On each side of a track wheel, something must hold the wheel's bearing at its distance from the wall of the truck. That is your part; 480 are needed a year.

Everything sits on a fixed axle of 24.97 mm. The bearing is a 6205: its inner ring is 25 mm in bore and about 33 mm across at the face, and the seal beside it must not be touched. From the bearing's face to the wall is 55 mm nominally, but the truck is welded and the gap varies by up to 0.9 mm either way. Shim rings, 25 x 35 mm and 0.1 to 2 mm thick, are picked at assembly to fill what is left, next to the wall.

M10 screws in the axle's ends squeeze the whole row with up to 25 kN. Nothing turns against this part. Dust gets in.

A plain sleeve does the job, provided it presses only on the inner ring. Its outside is 32 mm, inside the ring's 33. The bore is 25.2 mm, so it slides over the axle by hand.

The length is 54 mm. With the gap anywhere between 54.1 and 55.9 mm, the shims have 0.1 to 1.9 mm to fill, which is what the set offers. A longer sleeve would jam in a tight truck.

Inside its chamfer the end face is π/4 x (32² - 26.2²) = 265 mm², so 25 kN presses it with 94 MPa, which C45 takes easily. Turning from thick tube saves drilling out the middle and leaves both ends square to the bore, so the bearing isn't tilted. Half-millimetre chamfers in the bore help it onto the axle. Blackening is enough inside the truck.

CAD program (CadQuery, mm):

```python
"""Wheel spacer."""

import cadquery as cq

LEAD_IN = 0.5  # chamfer on bores, spigots and shaft ends
WHEEL_BEARING = (25, 52, 15)
SPACER_D = 32
SPACER_L = 54


def turned(points):
    """A body of revolution about z, from its half section as (diameter, z)."""
    return (
        cq.Workplane("XZ")
        .polyline([(d / 2, z) for d, z in points])
        .close()
        .revolve(360, (0, 0), (0, 1))
    )


def spacer(length):
    bore, c = WHEEL_BEARING[0] + 0.2, LEAD_IN
    return turned([(bore + 2 * c, 0), (SPACER_D, 0), (SPACER_D, length), (bore + 2 * c, length), (bore, length - c), (bore, c)])


result = spacer(SPACER_L)
```
